The piece links a toy car's leg to the fixed drum inside its wheel, and is the wheel's visible inner face. Datum: axle axis, z from the tyre's middle toward the leg. In mm.
- Leg: fork with a 7.3 gap, hinge along y at z 37, swinging ±93°. Its 6 mm pin has sixteen V ridges on the +y side, 1.1 high, 47° flanks, out to 5.3 radius. They hold 0.45 N m.
- Drum: bore 33.8, open end at z 21.2. Screws of 2 mm come through posts that end at z 13, on radius 13.6 at 0, 180 and 245°.
- Motor: ends at z 18.9, centred on y 7; hold it down.
- Lead: two 0.8 wires from the hinge's mid-plane into the drum, clamped at (3, -11.7) in a notch of a drum rib. The notch is 2 wide along y with its floor at z 18.55; the rib's top is z 20.
- Turning rim: 42.4 across, up to z 19.3. Tyre opening: 44.6. Keep grit out.
- 400,000 a year.

A disc with a tongue on it does the job in one ABS injection moulding, with hot-melt glue in the lead's slot to keep grit out. Slides form the tongue's faces and bore.

The tongue is 7 mm thick, which leaves 0.3 mm in the fork, and 14.8 mm across its round end. One face has sixteen V grooves for the pin's ridges. A 2.4 mm slot runs round the tip and on down through the neck, so the lead passes beside the hinge pin without being nipped.

The disc is 43 mm across, 0.8 mm inside the tyre's opening all round. Its lip comes down to z 20.1, 0.8 mm above the turning rim, and makes grit take a corner. Left open, the lead's slot would let grit in: on each side of the hub round the pin there would be a way of 2.8 by 2.4 mm into the drum. So before the disc goes onto the drum, the slot in the neck is filled from below with hot-melt glue round the lead, no higher than z 30, which leaves the lead free to bend at the hinge. The glue goes in at assembly, so the model shows the moulding with its slot open. A spigot of 33.6 mm centres it in the drum.

Three posts reach down to z 13 for the screws. Two pads touch the motor's end, and a short rib, 1.6 mm wide, enters the notch in the drum's rib and stops 0.7 mm above its floor, so it pinches the 0.8 mm wires. Rivets and studs dress the face.

The model, in CadQuery:

```python
"""Hub carrier. The inner hub disc with the tongue of the ankle, the leg's hinge at the wheel; the head of the hinge pin is toward +y."""

import math
import cadquery as cq

ANKLE_Z = 37  # ankle above the middle of the tyre
CLICKS = 16  # in a turn of the hinge
WALL = 1.5
DRAFT = 0.7  # degrees
PLAY = 0.2  # running fits, on the diameter
PILOT_D = 1.6
BOSS_D = 4.4
TUBE_D = 14.6
KNUCKLE_D = 14.8
TONGUE_T = 7
WIRE_SLOT = 2.4  # round the tongue's tip
WIRE_SLOT_BACK = 4
TONGUE_HUB_D = 8.2
SHANK_D = 6
TOOTH_H, TOOTH_FLANK, TOOTH_R, TOOTH_TIP = 1.1, 47, 5.3, 0.3  # face teeth with rounded crests; greased, they click over at about 0.45 N m
RIB_T = 1.3
HUB_D = 43
DISC_Z = 23
DISC_UNDER_Z = 21.2
LIP_Z = 20.1
RING_D, DISH_D, FACE_STEP = 34, 29, 0.45  # the visible face has a ring of rivets, and inside it a sunk dish of studs
STUDS, STUD_R, STUD_D, STUD_H = 15, 12.6, 2, 0.9
RIVETS, RIVET_R, RIVET_D, RIVET_H = 30, 15.7, 1, 0.5
COLLAR_D, COLLAR_Z = 19.5, 27
NECK_Z = 28.8
DRUM_BORE = 33.8
GRIP_AT, GRIP_W, GRIP_GAP = (3, -11.7, 18.9), 2, 0.7  # drum and carrier pinch the lead here, ahead of the motor's tags
MOTOR_Y, MOTOR_Z = 7, -6.1  # the motor's front face
MOTOR_L = 25
CARRIER_SCREW_R, CARRIER_SCREW_ANGLES, POST_Z = 13.6, (0, 180, 245), 13
UP, DOWN = (0, 0, 1), (0, 0, -1)
SIDES = (1, -1)


def tan(degrees):
    return math.tan(math.radians(degrees))


def polar(r, degrees):
    return r * math.cos(math.radians(degrees)), r * math.sin(math.radians(degrees))


CARRIER_SCREWS = [polar(CARRIER_SCREW_R, a) for a in CARRIER_SCREW_ANGLES]


def boss(at, d, height, way=UP, draft=DRAFT):
    """A round boss or cored pocket, d across at its foot, that narrows along way."""
    return cq.Workplane(obj=cq.Solid.makeCone(d / 2, d / 2 - height * tan(draft), height, cq.Vector(*at), cq.Vector(*way)))


def pin(at, d, height, way=UP):
    return cq.Workplane(obj=cq.Solid.makeCylinder(d / 2, height, cq.Vector(*at), cq.Vector(*way)))


def deep_pilot(at, d, depth, way=UP):
    """A long hole for a tapping screw, with the least draft; it is d across a third of the way in."""
    mouth = d + 2 * depth / 3 * tan(0.55)
    return boss(at, mouth, depth, way, 0.55).union(boss(at, mouth + 0.6, 0.35, way, 45))


def rib(xs, ys, root, tip):
    """A rib or pocket that spans xs and ys at its tip and widens toward its root."""
    width, depth = abs(xs[1] - xs[0]), abs(ys[1] - ys[0])
    more = 2 * abs(tip - root) * tan(DRAFT)
    return (
        cq.Workplane("XY", origin=(sum(xs) / 2, sum(ys) / 2, root))
        .rect(width + more, depth + more)
        .workplane(offset=tip - root)
        .rect(width, depth)
        .loft(ruled=True)
    )


def turned(points):
    """A profile of (radius, z) revolved about z."""
    return cq.Workplane("XZ").polyline(points).close().revolve(360, (0, 0, 0), (0, 1, 0))


def face_teeth(inner, outer, tip):
    """The ring of V ridges that a detent pin carries and a tongue takes; it points down from the tongue's face."""
    apex, top = TONGUE_T / 2 - TOOTH_H, TONGUE_T / 2 + 0.15
    half = (top - apex) / tan(TOOTH_FLANK)
    tooth = (
        cq.Workplane("YZ", origin=(inner, 0, 0))
        .polyline([(0, apex), (half, top), (-half, top)])
        .close()
        .extrude(outer - inner)
        .edges("<Z")
        .fillet(tip)
    )
    ring = tooth
    for i in range(1, CLICKS):
        ring = ring.union(tooth.rotate((0, 0, 0), (0, 0, 1), i * 360 / CLICKS))
    return ring


def tongue_grooves():
    return face_teeth(SHANK_D / 2 - 0.3, TOOTH_R + 0.3, TOOTH_TIP / 2)


def hub_face(ring, dish):
    """The dummy rivets on the ring of a hub face, and the studs in its dish."""
    stud = cq.Solid.makeCone(STUD_D / 2, STUD_D / 2 - 0.15, STUD_H)
    rivet = cq.Solid.makeCone(RIVET_D / 2 + 0.05, RIVET_D / 2 - 0.05, RIVET_H)
    studs = (
        cq.Workplane("XY", origin=(0, 0, dish))
        .polarArray(STUD_R, 0, 360, STUDS)
        .eachpoint(lambda loc: stud.moved(loc), True)
    )
    rivets = (
        cq.Workplane("XY", origin=(0, 0, ring))
        .polarArray(RIVET_R, 180 / RIVETS, 360, RIVETS)
        .eachpoint(lambda loc: rivet.moved(loc), True)
    )
    return studs.add(rivets)


r, collar, inside = HUB_D / 2, COLLAR_D / 2, TUBE_D / 2 - WALL - 0.2
ring, dish, spigot, lip = DISC_Z + FACE_STEP, DISC_Z - FACE_STEP, DRUM_BORE / 2 - 0.1, LIP_Z
ankle = cq.Plane(origin=(0, 0, ANKLE_Z), xDir=UP, normal=(0, 1, 0))

carrier = pin((0, 0, COLLAR_Z), TUBE_D, ANKLE_Z - COLLAR_Z)
for side in SIDES:
    carrier = carrier.cut(
        cq.Workplane("YZ")
        .polyline([(side * TONGUE_T / 2, NECK_Z), (side * TUBE_D, NECK_Z - 0.2), (side * TUBE_D, ANKLE_Z), (side * TONGUE_T / 2, ANKLE_Z)])
        .close()
        .extrude(TUBE_D, both=True)
    )
for side in SIDES:
    carrier = carrier.union(boss((0, 0, ANKLE_Z), KNUCKLE_D, TONGUE_T / 2, (0, side, 0)))
carrier = carrier.union(turned([
    (0, COLLAR_Z), (collar - 0.5, COLLAR_Z), (collar - 0.1, COLLAR_Z - 0.4), (collar, dish), (DISH_D / 2 - 0.1, dish), (DISH_D / 2, ring), (RING_D / 2 - 0.1, ring), (RING_D / 2, DISC_Z),
    (r - 0.3, DISC_Z), (r - 0.05, DISC_Z - 0.3), (r, lip), (r - 1.2, lip), (r - 1.25, DISC_UNDER_Z),
    (spigot, DISC_UNDER_Z), (spigot, lip + 0.5), (spigot - 0.3, lip + 0.2), (spigot - 1.1, lip + 0.2), (spigot - 1.15, DISC_UNDER_Z),
    (collar - WALL, DISC_UNDER_Z), (collar - WALL - 0.1, COLLAR_Z - WALL), (0, COLLAR_Z - WALL),
]))
carrier = carrier.union(hub_face(ring, dish))
carrier = carrier.cut(rib((-TUBE_D, TUBE_D), (-WIRE_SLOT / 2, WIRE_SLOT / 2), ANKLE_Z + KNUCKLE_D, ANKLE_Z - WIRE_SLOT_BACK))
carrier = carrier.cut(rib((-inside, inside), (-WIRE_SLOT / 2, WIRE_SLOT / 2), DISC_Z, ANKLE_Z - WIRE_SLOT_BACK))  # at assembly, hot-melt glue closes it round the lead, up to z 30 at most
carrier = carrier.union(pin((0, -TONGUE_T / 2 + 1, ANKLE_Z), TONGUE_HUB_D, TONGUE_T - 2, (0, 1, 0)))
for side in SIDES:
    carrier = carrier.cut(boss((0, side * TONGUE_T / 2, ANKLE_Z), SHANK_D + PLAY + 0.05, TONGUE_T / 2, (0, -side, 0)))
carrier = carrier.cut(cq.Workplane(obj=tongue_grooves().val().moved(cq.Location(ankle))))
for x, y in CARRIER_SCREWS:
    carrier = carrier.union(boss((x, y, DISC_UNDER_Z), BOSS_D + 0.4, DISC_UNDER_Z - POST_Z, DOWN))
    carrier = carrier.cut(deep_pilot((x, y, POST_Z), PILOT_D, DISC_UNDER_Z - 0.3 - POST_Z))
for side in SIDES:  # pads that hold the motor down
    carrier = carrier.union(boss((side * 3.5, MOTOR_Y + 5, DISC_UNDER_Z), 2.2, DISC_UNDER_Z - MOTOR_Z - MOTOR_L, DOWN))
x, y, z = GRIP_AT
carrier = carrier.union(rib((x - RIB_T, x + RIB_T), (y - GRIP_W / 2 + 0.2, y + GRIP_W / 2 - 0.2), DISC_UNDER_Z, z + GRIP_GAP / 2))

result = carrier
```
